- The flat front of an AGV's welded sheet-steel cover, seen and touched in use.
- Datum: the floor, and the vehicle's centreline.
- Deck: its folded front edge meets this part 271.4 mm above the floor.
- Side walls: their 45° corner facets meet it 294.4 mm either side of the centreline. All three neighbours are 1.5 mm sheet, welded along the seams.
- A rubber safety strip lies beneath, with its top at 24 mm.
- Laser scanner: on the centreline, 45 mm behind the outer face. It looks out level at 64 mm, and needs a clear view 50° to each side.
- Light knocks only; other parts take the loads.
- Painted with the cover. 200 a year.

The wall closes one side of a welded box, so it uses the box's own sheet: 1.5 mm DC01, laser-cut flat. Equal thickness keeps the seams even and easy to grind flush before powder coating.

It is 588.8 mm wide and 246.4 mm high. Its lower edge is 25 mm above the floor, 1 mm over the safety strip.

The scanner looks through one slot. At 45 mm, a view of 50° needs 45 x tan 50° = 54 mm each side. The slot is 125 mm wide, which gives 54°. It is 36 mm high and centred on the beam at 64 mm, so small errors in the shell's height do not cut the view.

The slot and the lower edge are broken by 0.3 mm, since hands reach them.

The model, in CadQuery:

```python
"""Front wall. The origin is the middle of its lower edge, on the inner face and 25 mm above the floor; x runs across the vehicle, y up and z forward, out of the cover."""

from math import radians, tan
import cadquery as cq

BODY_W = 730
BODY_CORNER = 70
BODY_LOW, BODY_TOP, BODY_CHAMFER = 25, 305, 33
SKIN = 1.5
EDGE_BREAK = 0.3  # chamfer on every edge but the inner ones of the three welded seams
SLOT_W, SLOT_H, SLOT_Z = 125, 36, 64
MITRE = SKIN * tan(radians(22.5))
WALL_H = BODY_TOP - BODY_CHAMFER - MITRE - BODY_LOW

END_WALL_W = BODY_W - 2 * (BODY_CORNER + MITRE)

slot_y = SLOT_Z - BODY_LOW
slot = (
    cq.Workplane("XY")
    .center(0, slot_y)
    .rect(SLOT_W, SLOT_H)
    .extrude(SKIN)
    .edges("|Z")
    .fillet(3)
)
around_slot = cq.selectors.BoxSelector(
    (-SLOT_W, slot_y - SLOT_H, -1), (SLOT_W, slot_y + SLOT_H, SKIN + 1)
)

result = (
    cq.Workplane("XY")
    .box(END_WALL_W, WALL_H, SKIN, centered=(True, False, False))
    .edges(">Z or (<Z and <Y)")
    .chamfer(EDGE_BREAK)
    .cut(slot)
    .edges(around_slot)
    .edges("<Z or >Z")
    .chamfer(EDGE_BREAK)
)
```
